A hoist's spring-applied brake stops the motor shaft through a lined disc. The hub carries the disc on the shaft. Distances run along the shaft from the face of a ball bearing's inner ring, which the hub rests against.
- Torque 13 N m, either way, at up to 1,400 rpm.
- Shaft 25 mm, with a key 8 x 7 x 20 from 4 to 24. A circlip holds the hub at 26.
- Bearing inner ring: 32 mm across. The hub may not touch the seal outside it.
- Disc: 8 mm thick, from 9.5 to 17.5, with a splined bore of module 1.5 and 30 teeth. It must slide freely as the linings wear.
- Fixed flange from 3 to 7.5, bore 52. Armature from 19.5 to 27, bore 38. Both stay clear of the hub.
- Dry, closed space; 3,000 a year.

The neighbours' bores set the profile, in three steps over 26 mm. A 31 mm collar, 6 mm long, rests on the bearing's inner ring and stays inside its 32 mm edge. The toothed part is 48 mm across and 10 mm long, and passes the flange's 52 mm bore. A 36 mm collar, 10 mm long, runs inside the armature's 38 mm bore and ends at the circlip.

The teeth's roots lie at about 41 mm, above both collars, so a hob runs out freely at each end. At 22.5 mm radius the teeth share only 13 / 0.0225 = 580 N, so C45 needs no hardening. The hub is turned from bar, its keyway broached right through, and blackened.

The keyway's top is 15.8 mm from the axis, so it cuts through the 31 mm collar. I accept that: this collar is mainly a spacer, and the torque enters the teeth from the closed part behind it.

CAD program (FreeCAD, mm):

```python
"""Brake hub."""

import FreeCAD as App
import Part
from FreeCAD import Vector
from math import acos, cos, pi, radians, sin, tan

BRAKE_SPLINE = (1.5, 30, 0)
BACKLASH = 0.08
KEY = (20, 8, 7)
KEYWAY_TOP = 15.8
BRAKE_HUB = [(31, 6), (48, 10), (36, 10)]
HUB_BORE = 25


def length(steps):
    return sum(l for _, l in steps)


def turned(steps, bore, edge=0.5):
    """Steps of (diameter, length) up from z = 0, chamfered at both ends."""
    outline = [(d / 2, length(steps[:k + end])) for k, (d, _) in enumerate(steps) for end in (0, 1)]
    (bottom, _), (top, height) = outline[0], outline[-1]
    points = [
        (bore / 2, 0),
        (bottom - edge, 0),
        (bottom, edge),
        *outline[1:-1],
        (top, height - edge),
        (top - edge, height),
        (bore / 2, height),
        (bore / 2, 0),
    ]
    section = Part.Face(Part.makePolygon([Vector(r, 0, z) for r, z in points]))
    return section.revolve(Vector(0, 0, 0), Vector(0, 0, 1), 360)


def teeth(module, count, shift, backlash=BACKLASH, clear=0, tip=None):
    """Involute teeth of 20 degrees, the first on +x. clear widens them to the splined bore that fits them."""
    pitch, pressure = module * count / 2, radians(20)
    base, root = pitch * cos(pressure), pitch + module * (shift - 1.25 + 4 * clear)
    top = (tip / 2 if tip else pitch + module * (shift + 1)) + clear
    half = (pi / 2 + 2 * shift * tan(pressure) - backlash / module) / count + tan(pressure) - pressure

    def point(r, side, tooth=0):
        roll = acos(min(base / r, 1))
        angle = 2 * pi * tooth / count + side * (half - tan(roll) + roll)
        return Vector(r * cos(angle), r * sin(angle), 0)

    middle = (root + top) / 2
    outline = []
    for k in range(count):
        outline += [
            Part.LineSegment(point(root, 1, k - 1), point(root, -1, k)).toShape(),
            Part.Arc(point(root, -1, k), point(middle, -1, k), point(top, -1, k)).toShape(),
            Part.Arc(point(top, -1, k), point(top, 0, k), point(top, 1, k)).toShape(),
            Part.Arc(point(top, 1, k), point(middle, 1, k), point(root, 1, k)).toShape(),
        ]
    return Part.Face(Part.Wire(outline))


def toothed(blank, gear, start, width):
    """Cuts teeth in the turned blank from start over width."""
    profile = teeth(*gear, tip=gear[0] * (gear[1] + 2 * gear[2] + 2.1))
    gaps = Part.makeCylinder(gear[0] * (gear[1] / 2 + 3), width).cut(profile.extrude(Vector(0, 0, width)))
    return blank.cut(gaps.translated(Vector(0, 0, start)))


hub = toothed(turned(BRAKE_HUB, HUB_BORE), BRAKE_SPLINE, BRAKE_HUB[0][1], BRAKE_HUB[1][1])
keyway = Part.makeBox(KEYWAY_TOP, KEY[1], length(BRAKE_HUB), Vector(0, -KEY[1] / 2, 0))

result = hub.cut(keyway).removeSplitter()
Part.show(result)
```
